A satellite's end plates are sandwiches of two 1 mm aluminium skins on 18 mm of light honeycomb, and M4 button-head screws pass right through them to hold frame rails and an instrument. We need the piece that lets such a screw be tightened to about 2.5 kN without crushing the plate; it sits between the skins, whose holes are 4.5 mm, and the honeycomb can be cut to suit it. Measured from the screw's axis, the plate's edge is as near as 11 mm; it works in vacuum, and 26 are needed a year.

Under the screw head alone, 2.5 kN acts on some 30 mm², about 85 MPa, and honeycomb crushes at a few. So a solid sleeve has to carry the clamp from skin to skin. I make it 18 mm long, exactly the honeycomb's depth, so both skins lie flat on its ends.

The bore is 4.5 mm, in line with the skins' holes. The outside is 14 mm. With 0.4 mm chamfers on the edges, each end face keeps about 115 mm², or 22 MPa on average. But 1 mm of skin spreads the load little: under the 7.6 mm screw head lies only the ring from 5.3 to 7.6 mm across, 23 mm², which may see up to 107 MPa. 6061-T6 yields at some 240 MPa or more, so the sleeve holds. The 14 mm also gives π x 14 x 18 = 790 mm² of side for the potting adhesive, and still leaves 4 mm between the sleeve and the plate's edge for honeycomb and adhesive.

It is turned from 6061-T6 bar and tumbled. Aluminium matches the skins, so heat doesn't work the bond loose. The chamfers keep a sharp rim from cutting into the skins.

The part in build123d (millimetres):

```python
"""Small insert."""

from build123d import *

UP = (Align.CENTER, Align.CENTER, Align.MIN)
EDGE = 0.4  # lead-in on turned edges
CLEAR = {2: 2.4, 3: 3.4, 4: 4.5, 5: 5.5, 6: 6.6, 10: 11, 12: 12.5}
PLATE_T = 20
SKIN_T = 1
INSERT_D, CORNER_INSERT_D, INSERT_H = 14, 20, PLATE_T - 2 * SKIN_T
INSERTS = {"M4": (INSERT_D, CLEAR[4]), "M6": (INSERT_D, CLEAR[6]), "M10": (CORNER_INSERT_D, CLEAR[10]), "tapped": (INSERT_D, CLEAR[4]),
           "plug": (CORNER_INSERT_D, CLEAR[12])}


def drill(groups):
    """Cuts the holes from the part being built; threads are plain, at their major diameter."""
    for h in groups:
        over = 0.3 * h.d
        with Locations([Plane(origin=p, z_dir=h.along) for p in h.at]):
            with Locations((0, 0, -over)):
                Cylinder(h.d / 2, over + h.depth + over * h.through, align=UP, mode=Mode.SUBTRACT)
                if h.tap:
                    Cylinder(h.tap / 2, over + h.thread + over * h.through, align=UP, mode=Mode.SUBTRACT)
            if h.sink:
                Cone(h.sink / 2, h.d / 2, (h.sink - h.d) / 2, align=UP, mode=Mode.SUBTRACT)
            if h.point:
                with Locations((0, 0, h.depth)):
                    Cone(h.d / 2, 0, 0.3 * h.d, align=UP, mode=Mode.SUBTRACT)


def half_section(points, edge=EDGE):
    """A turned piece's section from (radius, z) corners, its square outside corners chamfered."""
    corners = [Vector(p) for p in points]
    turn = sum(a.cross(b).Z for a, b in zip(corners, corners[1:] + corners[:1]))
    outline = []
    for a, b, c in zip(corners[-1:] + corners, corners, corners[1:] + corners[:1]):
        u, v = (b - a).normalized(), (c - b).normalized()
        room = min((b - a).length, (c - b).length) > 2.4 * edge
        outline += [b - u * edge, b + v * edge] if edge and room and b.X > 0 and u.cross(v).Z * turn / abs(turn) > 0.9 else [b]
    with BuildSketch(Plane.XZ) as section:
        with BuildLine():
            Polyline(outline, close=True)
        make_face()
    return section.sketch


def turned(points, holes=(), edge=EDGE):
    with BuildPart() as part:
        revolve(half_section(points, edge), Axis.Z)
        drill(holes)
    return part.part


def sleeve(outer, inner, length, edge=0):
    return turned([(inner / 2, 0), (outer / 2, 0), (outer / 2, length), (inner / 2, length)], edge=edge)


result = sleeve(*INSERTS['M4'], INSERT_H, EDGE)
```
